This link of a 1 kg table-top robot, 600 a year, swings between shoulder cheeks 142 mm apart and carries a 102 mm wide elbow on a parallel axis 218 mm higher. Measured from the mid-plane, the shoulder axis takes a 90 mm drive seated 54 mm out on the near side (twelve M3 on 84 mm), its 77 mm motor reaching 97 mm inward, a 106 mm felt ring seated at 63 mm, and a 65 × 7 mm bearing with its outer face 69 mm out on the far side; the elbow axis takes an 80 mm reducer seated at 61 mm (twelve M3 on 74 mm), a far support at 62 mm (66 mm pilot, six M3 on 72 mm) and, 150 mm down a line leaning 25.5° rearward, a 40 mm motor with its face at 68.5 mm on the near side, reaching 101 mm inward. It bears 82 N m, hides a 10 mm harness and takes a 1.7 kN stop blow through an 18 × 14 mm steel foot, 59.5 mm from the shoulder axis, 35° forward of upright and 51 mm out on the near side. Covers on five M4 each close its sides, and a gauge zeroes both axes by slots in lugs at its front.

The link must be stiff, hollow and open from both sides for drives and wires. Sand-cast A356 gives that with cores, and 600 a year would hardly repay a metal mould. Walls are 5.5 mm, with 2 mm of stock on machined faces.

The foot is a 107 mm drum round the motor. A 106.5 mm felt seat would leave it almost no wall, so a 118 mm collar surrounds the drive's end. Near and far faces stand 64.5 and 69 mm out, inside the cheeks' 71 mm.

Above, the arm widens to 176 mm to house the elbow's belt on one side and the harness on the other, with the 101 mm motor lying across the middle. Below, its sides step in to pass between the cheeks. The fork is 106 mm wide at the elbow's bosses, which leaves 2 mm each side.

The stop's foot sits 6 mm deep in a pad with a ramp behind it, so the pocket wall takes the blow and the M5 screw only holds the block down.

The part in FreeCAD (millimetres):

```python
"""Upper arm. The origin lies in the mid-plane on the shoulder axis, J2; J3 is the elbow axis. The near side is -Y, the front -X."""

import math
import FreeCAD as App
import Part
from FreeCAD import Vector

ARM = 218                   # J2 to J3
DRAFT = math.tan(math.radians(1.1))
STOCK = 2                   # on cast faces that are machined
WALL = 5.5                  # cast links
LEAD_IN = 0.5
TIGHT = 0.02                # bearing seats N7
PITCH = {3: 0.5, 4: 0.7, 5: 0.8, 8: 1.25}
DRUM_R, DRUM_NEAR, DRUM_FAR = 53.5, 64.5, 69
COLLAR_R, COLLAR_Y = 59, 53                     # raised band round the J2 reducer's seat
FELT_D = 106
FELT_SINK = 1.5
ARM_IN, ARM_OUT, WEB_Y, CHEEK_ROOM = 53, 88, 62, 67.5
HEAD_R, HEEL = 48, (63, 84, 37)
ARM_SIDE = [(0, ARM, HEAD_R), (-190, 32, -217), (-4, 79, -25), (0, 0, DRUM_R - 1), 320, HEEL, 420]
ARM_RIM = [(0, ARM, HEAD_R), (-190, 32, -217), (36, 74, 12), HEEL, 420]
ARM_SCREWS = [(-22.5, 176.5), (21.5, 97), (70, 52), (45.5, 226), (85.5, 135)]
ARM_LEAN = 25.5                                 # line from J3 to its motor
ARM_SADDLE = [(-60, 68, 50, 130, 2), (-40, 61, 58, 125, 2), (-20, 57, 64, 115, 2), (0, 56, 66, 107, 2.2), (20, 56, 68, 107, 2.3), (40, 59, 68, 117, 2.3), (60, 67, 68, 138, 2.2)]
RIB = [(-34, 36), (30, 36), (36, 103), (31, 104), (4, 72), (-30, 45)]
RIB_W = 13
BUFFER_ANGLE, BUFFER_Y, BUFFER_SEAT = 35, -51, 59.5
STOP_FOOT = (18, 14, 6)
STOP_SCREW = (-3.2, 0)
STOP_PAD, STOP_RAMP = (22, 20), 14              # top of the pad, and how far its back runs out onto the drum
ARM_EARTH_AT = (72, 51, 174)                    # y, x and z of the earth screw under the cable cover
ELBOW_Y = 51
J2_LUG = 63
J3_LUG = 57
J3_PIN = 54
ZERO_PIN = 3
EAR = {3: 5.2, 4: 6}                            # radius of the casting's boss round a cover screw of that size


class Gear:
    def __init__(self, d, circle, count, out_d, flange):
        self.d, self.circle, self.count, self.out_d, self.flange = d, circle, count, out_d, flange


SIZE_20 = Gear(90, 84, 12, 70, 14)                              # hat-type strain wave units
SIZE_17 = Gear(80, 74, 12, 60, 14)
GEAR_BACK = 5
SIDE_BEARING = (50, 65, 7)
HUB_L = 6
RIM_T = 1.5
J3_SPAN = 150
PULLEY_OFF = 5                                                  # motor face to its pulley, set with a slip gauge
PLATE_SCREWS = [(18, -26), (18, 26)]
SUPPORT_D = 77.5
SUPPORT_PILOT = 66
SUPPORT_REACH = 11
SUPPORT_SCREWS = (72, 6, 30)
J2_SEAT = 54
DRUM_MOUTH = 78
J3_SEAT = 61
J3_BELT = J3_SEAT + SIZE_17.flange + GEAR_BACK + 1              # where the pulleys' teeth begin
J3_MOTOR = J3_BELT - HUB_L - RIM_T - PULLEY_OFF
FOOT_W = 18
FOOT_SCREWS = [(0, -4.5), (0, 4.5)]
DRUM_PAD_Y, DRUM_PAD_X = 55.5, -25.5                            # pad inside the drum for the cable bracket


def ring(d, count, start=0):
    """Points on a bolt circle."""
    return [polar(d / 2, start + 360 * k / count) for k in range(count)]


def polar(r, angle):
    return r * math.cos(math.radians(angle)), r * math.sin(math.radians(angle))


def flipped(points):
    return [(x, -y) for x, y in points]


def frame(origin, x_dir, z_dir):
    x_dir, z_dir = Vector(*x_dir), Vector(*z_dir)
    return App.Placement(Vector(*origin), App.Rotation(x_dir, z_dir.cross(x_dir), z_dir, "ZXY"))


def near(y, x=0, z=0):
    """A face that looks to the near side, y out from the middle."""
    return frame((x, -y, z), (1, 0, 0), (0, -1, 0))


def far(y, x=0, z=0):
    return frame((x, y, z), (1, 0, 0), (0, 1, 0))


def below(z, x=0, y=0):
    return frame((x, y, z), (1, 0, 0), (0, 0, -1))


def front(x, z=0, y=0):
    return frame((x, y, z), (0, -1, 0), (-1, 0, 0))


def turned(plane, angle):
    return plane * App.Placement(Vector(), App.Rotation(Vector(0, 0, 1), angle))


def offset(plane, height, x=0, y=0):
    return plane * App.Placement(Vector(x, y, height), App.Rotation())


def placed(shape, plane):
    return shape.transformed(plane.toMatrix())


def oblong(w, h, r, x=0, y=0):
    return [(x + a * (w / 2 - r), y + b * (h / 2 - r), r) for a, b in ((1, 1), (-1, 1), (-1, -1), (1, -1))]


def arcs(circles, inset=0):
    """The arcs of an outline: centre, signed radius, and the outward directions at start and end."""
    full = []
    for k, item in enumerate(circles):
        if isinstance(item, tuple):
            full.append((complex(*item[:2]), item[2]))
            continue
        a, b = circles[k - 1], circles[(k + 1) % len(circles)]
        span, to_a, to_b = complex(*b[:2]) - complex(*a[:2]), abs(item - a[2]), abs(item - b[2])
        along = (to_a ** 2 - to_b ** 2 + abs(span) ** 2) / (2 * abs(span))
        full.append((complex(*a[:2]) + span / abs(span) * complex(along, math.copysign(math.sqrt(to_a ** 2 - along ** 2), item)), item))
    ways = []
    for (a, ra), (b, rb) in zip(full, full[1:] + full[:1]):
        lean = (ra - rb) / abs(b - a)
        ways.append((b - a) / abs(b - a) * complex(lean, -math.sqrt(1 - lean ** 2) if abs(lean) < 1 - 1e-9 else 0))
    return [(centre, r - inset, ways[k - 1], ways[k]) for k, (centre, r) in enumerate(full)]


def outline(circles, inset=0):
    edges, bends = [], arcs(circles, inset)
    for (centre, r, start, end), (onward, onward_r, *_) in zip(bends, bends[1:] + bends[:1]):
        half = (end / start) ** 0.5
        half *= 1 if half.imag * r > 0 else -1
        a, m, b, c = [Vector(p.real, p.imag, 0) for p in (centre + r * start, centre + r * start * half, centre + r * end, onward + onward_r * end)]
        edges.append(Part.Arc(a, m, b).toShape())
        if b.distanceToPoint(c) > 1e-4:
            edges.append(Part.LineSegment(b, c).toShape())
    return Part.Wire(edges)


def stepped(plane, circles, levels):
    """A solid over an outline, through levels of (height, inset)."""
    return Part.makeLoft([placed(outline(circles, inset), offset(plane, h)) for h, inset in levels], True, True)


def drafted(circles, half, inset=0):
    """A side outline, half wide each way, with draft from the parting at y = 0."""
    return stepped(near(0), circles, [(-half, inset), (0, inset - half * DRAFT), (half, inset)])


def prism(plane, circles, start, end, inset=0):
    return placed(Part.Face(outline(circles, inset)).extrude(Vector(0, 0, end - start)), offset(plane, start))


def rod(plane, d, start, end, at=(0, 0)):
    return placed(Part.makeCylinder(d / 2, end - start), offset(plane, start, *at))


def boss(plane, d, height, slope=2 * DRAFT):
    """A drafted boss whose top lies in the plane."""
    return placed(Part.makeCone(d / 2 + height * slope, d / 2, height), offset(plane, -height))


def spun(profile):
    """A solid about Z from (diameter, z) corners."""
    corners = [Vector(d / 2, 0, z) for d, z in profile]
    return Part.Face(Part.makePolygon(corners + corners[:1])).revolve(Vector(0, 0, 0), Vector(0, 0, 1), 360)


def full(t, power):
    """A point of a superellipse of unit size."""
    c, s = math.cos(t), math.sin(t)
    size = (abs(c) ** power + abs(s) ** power) ** (1 / power)
    return c / size, s / size


def spline(points, start, end):
    """A cubic spline through points one unit of parameter apart, with the given derivatives at its ends."""
    n = len(points)
    slopes = [start] + [Vector(0, 0, 0)] * (n - 2) + [end]
    for _ in range(40):
        for i in range(1, n - 1):
            slopes[i] = ((points[i + 1] - points[i - 1]) * 3 - slopes[i - 1] - slopes[i + 1]) * 0.25
    third = 1 / 3
    poles = [points[0], points[0] + start * third]
    for i in range(1, n - 1):
        poles.append((points[i] + slopes[i] * third) * 2 - (points[i + 1] - slopes[i + 1] * third))
    poles += [points[-1] - end * third, points[-1]]
    curve = Part.BSplineCurve()
    curve.buildFromPolesMultsKnots(poles, [4] + [1] * (n - 2) + [4], [float(i) for i in range(n)], False, 3)
    return curve.toShape()


def saddle(plane, rows, wall=0, reach=90):
    """The gap of a fork: U sections that open toward the plane's -X, lofted along its normal."""
    sections = []
    for k, (across, half, start, end, power) in enumerate(rows):
        a, b = rows[max(k - 1, 0)], rows[min(k + 1, len(rows) - 1)]
        half, end = half + wall, end + wall * math.hypot(1, (b[3] - a[3]) / (b[0] - a[0]))
        bow = [Vector(start + (end - start) * s, half * c, across) for c, s in (full(math.pi * i / 10, power) for i in range(11))]
        pace = bow[1].x - bow[0].x
        curve = spline(bow, Vector(pace, 0, 0), Vector(-pace, 0, 0))
        sides = Part.makePolygon([bow[-1], Vector(-reach, -half, across), Vector(-reach, half, across), bow[0]])
        sections.append(placed(Part.Wire([curve, *sides.Edges]), plane))
    return Part.makeLoft(sections, True, False, False, 8)


def blended(solid, other, r):
    """Cuts another solid away, and rounds the edges where the two meet."""
    body = solid.cut(other)
    edges = []
    for edge in body.Edges:
        middle = Part.Vertex(edge.valueAt((edge.FirstParameter + edge.LastParameter) / 2))
        if all(shape.Shells[0].distToShape(middle)[0] < 0.01 for shape in (solid, other)):
            edges.append(edge)
    return body.makeFillet(r, edges)


def ears(rim, screws, r, reach=8):
    """For each screw at a rim, an outline that runs from round the screw out through the rim."""
    shapes = []
    for x, y in screws:
        screw = Vector(x, y, 0)
        out = rim.distToShape(Part.Vertex(screw))[1][0][0] - screw
        out = out * (reach / out.Length)
        shapes.append([(x, y, r), (x + out.x, y + out.y, r + 0.5)])
    return shapes


def lug(plane, root, tip, width):
    """A zero lug that points to -X, with its outer face in the plane."""
    return stepped(plane, oblong(tip - root, 8, 2, -(root + tip) / 2), [(-width, -0.4), (0, 0)])


class Facing:
    """All that stands above the plane."""
    def __init__(self, name, plane):
        self.name, self.plane = name, plane

    def cutters(self):
        return [rod(self.plane, 700, 0, 30)]


class Bore:
    """fit: IT7, with a lead-in."""
    def __init__(self, name, plane, d, depth, fit=False):
        self.name, self.plane, self.d, self.depth, self.fit = name, plane, d, depth, fit

    def cutters(self):
        d, depth = self.d, self.depth
        if self.fit:
            return [placed(spun([(0, -depth), (d, -depth), (d, -LEAD_IN), (d + 2 * LEAD_IN, 0), (0, 0)]), self.plane)]
        return [rod(self.plane, d, -depth, 0)]


class Pocket:
    def __init__(self, name, plane, circles, depth):
        self.name, self.plane, self.circles, self.depth = name, plane, circles, depth

    def cutters(self):
        return [prism(self.plane, self.circles, -self.depth, 0)]


class Sinks:
    """Counterbores and spot faces."""
    def __init__(self, name, plane, points, d, depth):
        self.name, self.plane, self.points, self.d, self.depth = name, plane, points, d, depth

    def cutters(self):
        return [rod(self.plane, self.d, -self.depth, 0, p) for p in self.points]


class Taps:
    def __init__(self, name, plane, points, d, depth):
        self.name, self.plane, self.points, self.d, self.depth = name, plane, points, d, depth

    def cutters(self):
        d, depth = self.d, self.depth
        core, deep = d - PITCH[d], drilled_depth(self)
        hole = spun([(0, -deep - POINT * core), (core, -deep), (core, -depth), (d, -depth), (d, 1), (0, 1)])
        return [placed(hole, offset(self.plane, 0, *p)) for p in self.points]


class Mark:
    """A slot for a zero gauge."""
    def __init__(self, name, plane, start, end, width=2, depth=1):
        self.name, self.plane, self.start, self.end, self.width, self.depth = name, plane, start, end, width, depth

    def cutters(self):
        return [prism(self.plane, [(*self.start, self.width / 2), (*self.end, self.width / 2)], -self.depth, 4)]


POINT = 0.5 / math.tan(math.radians(59))        # a drill's point, in diameters


def drilled_depth(taps):
    return taps.depth + 2 * PITCH[taps.d]


ARM_LINE = turned(near(0, z=ARM), ARM_LEAN - 90)                                # x runs from J3 to its motor
ARM_FORK = ARM_LINE * App.Placement(Vector(), App.Rotation(Vector(1, 0, 0), -90))
BUFFER_FACE = offset(App.Placement(Vector(), App.Rotation(Vector(0, 1, 0), -BUFFER_ANGLE)), BUFFER_SEAT, 0, BUFFER_Y)


def arm_relief(wall=0):
    """Both sides of the arm step in below the covers, to pass between the cheeks."""
    step = [(0, 0, CHEEK_ROOM), (-70, 72, 10), (-70, -60, 10), (140, -55, 10), (132, 85, 10), (HEEL[0] + 2, HEEL[1] - 1, -HEEL[2] - 0.5)]
    return [stepped(near(0), step, [(side * (y - wall), inset - wall) for y, inset in ((WEB_Y, 7), (WEB_Y + 2, 3), (WEB_Y + 7, 0.8), (ARM_OUT + 20, 0))]) for side in (1, -1)]


def upper_arm_outside():
    body = blended(drafted(ARM_SIDE, ARM_OUT + STOCK), saddle(ARM_FORK, ARM_SADDLE), 5)
    body = body.fuse([boss(face(-ARM_IN, z=ARM), 2 * HEAD_R - 5, 22) for face in (near, far)])
    body = body.cut(arm_relief())
    body = body.fuse(placed(upper_arm_drum(), near(0)))
    body = body.fuse(upper_arm_pad())
    body = body.fuse([lug(near(DRUM_NEAR), 48, J2_LUG, 8), lug(near(ARM_IN + 9, z=ARM), 40, J3_LUG, 8.5), upper_arm_rib()])
    return body.removeSplitter()


def upper_arm_drum():
    drum = spun([(0, -DRUM_FAR - STOCK), (2 * DRUM_R, -DRUM_FAR - STOCK), (2 * DRUM_R + 2.8, 0), (2 * DRUM_R + 0.6, COLLAR_Y),
                 (2 * COLLAR_R, COLLAR_Y), (2 * COLLAR_R - 0.6, DRUM_NEAR + STOCK), (0, DRUM_NEAR + STOCK)])
    for k, r in ((-1, 1), (0, 3.5)):                                                                    # the collar's rim, then its root
        circles = [e for e in drum.Edges if abs(e.CenterOfMass.z - COLLAR_Y) < 0.1 and isinstance(e.Curve, Part.Circle)]
        circles.sort(key=lambda e: e.Curve.Radius)
        drum = drum.makeFillet(r, [circles[k]])
    return drum


def upper_arm_pad():
    """Round the stop block, with a ramp that backs it."""
    length, width = STOP_PAD
    foot = outline(oblong(length + STOP_RAMP + 8, width + 3, 5, STOP_RAMP / 2))
    foot.translate(Vector(0, 0, -16))
    return placed(Part.makeLoft([foot, outline(oblong(length, width, 4))], True, True), BUFFER_FACE)


def upper_arm_rib():
    points = [Vector(x, -RIB_W / 2, z) for x, z in RIB]
    sides = Part.makePolygon([points[-1], *points[:4]])
    profile = Part.Wire([*sides.Edges, Part.Arc(*points[3:]).toShape()])
    rib = Part.Face(profile).extrude(Vector(0, RIB_W, 0))
    return rib.makeFillet(4, [e for e in rib.Edges if isinstance(e.Curve, Part.Circle)])


def flange_holes(gear):
    return ring(gear.circle, gear.count, 180 / gear.count)


def plate_ribs(plane, wall):
    """Two ribs from the walls that carry a motor plate; the plane is the motor's face."""
    return [prism(plane, [(x, y, 4.5), (x, math.copysign(wall, y), 6)], -11.5, STOCK) for x, y in PLATE_SCREWS]


def plate_seat(plane):
    return [*[Pocket("Motor plate seat", offset(plane, STOCK), oblong(18, 12, 4.5, x, y - math.copysign(0.5, y)), STOCK) for x, y in PLATE_SCREWS],
            Taps("Motor plate screws", plane, PLATE_SCREWS, 3, 8)]


def gear_seat(plane, gear, pilot):
    """For a reducer whose output reaches through the floor; the plane is the seat."""
    return [Bore("Reducer seat", offset(plane, pilot), gear.d, pilot, True),
            Bore("Reducer passage", plane, gear.out_d + 2, 9),
            Taps("Reducer screws", plane, flange_holes(gear), 3, 9.5)]


def support_seat(plane, over):
    return [Bore("Support seat", offset(plane, over), SUPPORT_D + 0.5, over),
            Bore("Support pilot", plane, SUPPORT_PILOT, 10.5, True),
            Taps("Support screws", plane, ring(*SUPPORT_SCREWS), 3, 11)]


def bearing_seat(plane, wall):
    _, outer, width = SIDE_BEARING
    return [Bore("Bearing seat", plane, outer - TIGHT, width, True), Bore("Bearing shoulder", offset(plane, -width), outer - 4, wall - width + 1)]


def earth_seat(plane, depth=8):
    return [Sinks("Earth seat, left bare", offset(plane, STOCK), [(0, 0)], 15, STOCK), Taps("Earth screw", plane, [(0, 0)], 4, depth)]


J3_MOTOR_FACE = turned(offset(ARM_LINE, J3_MOTOR, J3_SPAN), 180)
KEEL, ARM_EARTH = below(-DRUM_R - 0.5), far(*ARM_EARTH_AT)
DRUM_PAD = far(DRUM_PAD_Y, DRUM_PAD_X)                                          # faced with the bearing's shoulder
J3_SUPPORT = turned(far(ELBOW_Y + SUPPORT_REACH, z=ARM), 90 - ARM_LEAN)


def upper_arm_room():
    out = ARM_OUT + STOCK
    room = drafted(ARM_SIDE, out, WALL)
    room = room.cut(arm_relief(WALL))
    room = room.cut(saddle(ARM_FORK, ARM_SADDLE, WALL))
    for ear in ears(outline(ARM_RIM), ARM_SCREWS, EAR[4]):
        room = room.cut([prism(near(0), ear, side * (ARM_OUT - 15), side * (out + 1)) for side in (-1, 1)])
    for start, end in ((ARM_OUT - WALL, out + 1), (-out - 1, WALL - ARM_OUT)):                          # a land under the gasket where the cover's rim cuts the corner
        room = room.cut(rod(near(0), 44, start, end, ARM_RIM[2][:2]).cut(prism(near(0), ARM_RIM, start, end, WALL + 0.5)))
    room = room.cut(prism(ARM_EARTH, [(0, 0, 6), (12, -5, 7)], -13, STOCK))
    room = room.cut(rod(near(0, z=ARM), 2 * HEAD_R + 4, -J3_SUPPORT.Base.y - STOCK, J3_SEAT + 6))
    room = room.cut(rod(near(0), 2 * DRUM_R - 4, J2_SEAT - 11, out))                                    # ring for the J2 drive
    room = room.cut(plate_ribs(J3_MOTOR_FACE, 44))
    room = room.fuse([rod(near(0, z=ARM), SUPPORT_PILOT - 4, -out, out), rod(near(0, z=ARM), SIZE_17.d - 4, J3_SEAT + STOCK, out)])
    room = room.fuse([rod(near(0), DRUM_MOUTH - 4, 0, J2_SEAT + STOCK), rod(near(0), SIZE_20.d - 4, J2_SEAT + STOCK, DRUM_NEAR + STOCK), rod(far(0), SIDE_BEARING[1] - 8, 0, DRUM_FAR + STOCK)])
    room = room.removeSplitter()
    return room.cut(prism(DRUM_PAD, oblong(15, FOOT_W, 3, -3), -10.5, STOCK))                           # pad for the cable bracket


UPPER_ARM_FEATURES = [
    *[Facing("Cover face", face(ARM_OUT)) for face in (near, far)],
    Bore("Drum end", near(DRUM_NEAR + STOCK + 1), 2 * COLLAR_R + 2, STOCK + 1),
    Bore("Felt seat", near(DRUM_NEAR), FELT_D + 0.5, FELT_SINK),
    Bore("J2 drive seat", near(DRUM_NEAR - FELT_SINK), SIZE_20.d, DRUM_NEAR - FELT_SINK - J2_SEAT, True),
    Bore("J2 motor passage", near(J2_SEAT), DRUM_MOUTH, 12),
    Taps("J2 drive screws", near(J2_SEAT), flange_holes(SIZE_20), 3, 12.5),
    Bore("Way in for the J3 reducer", near(ARM_OUT, z=ARM), SIZE_17.d + 1, 16),
    *gear_seat(near(J3_SEAT, z=ARM), SIZE_17, 6),
    *plate_seat(J3_MOTOR_FACE),
    Taps("Cover screws", near(ARM_OUT), ARM_SCREWS, 4, 8.5),
    Bore("Drum end", far(DRUM_FAR + STOCK), 2 * DRUM_R + 2, STOCK),
    *bearing_seat(far(DRUM_FAR), DRUM_FAR - DRUM_PAD_Y - 1),
    Taps("Cable bracket screws", DRUM_PAD, FOOT_SCREWS, 3, 7),
    *support_seat(J3_SUPPORT, 5),
    *earth_seat(ARM_EARTH),
    Taps("Cover screws", far(ARM_OUT), flipped(ARM_SCREWS), 4, 8.5),
    Pocket("Flat where the gate was", offset(KEEL, 2 * STOCK), oblong(26, 36, 9), 2 * STOCK),
    Pocket("Seat of the stop block", offset(BUFFER_FACE, 1), oblong(*STOP_FOOT[:2], 3.1), STOP_FOOT[2] + 1),
    Taps("Stop block screw", offset(BUFFER_FACE, -STOP_FOOT[2]), [STOP_SCREW], 5, 9.2),
    Mark("J2 zero mark", front(-J2_LUG, 0, -DRUM_NEAR), (1, 0), (-9, 0), ZERO_PIN, 2),
    Mark("J3 zero mark", front(-J3_LUG, ARM, -ARM_IN), (-1, 0), (10, 0), ZERO_PIN, J3_LUG - J3_PIN + 2),
]
casting = upper_arm_outside().cut(upper_arm_room()).removeSplitter()

result = casting
for kinds in ((Facing,), (Bore, Pocket, Sinks), (Taps, Mark)):
    result = result.cut([solid for feature in UPPER_ARM_FEATURES if isinstance(feature, kinds) for solid in feature.cutters()])

Part.show(result)
```
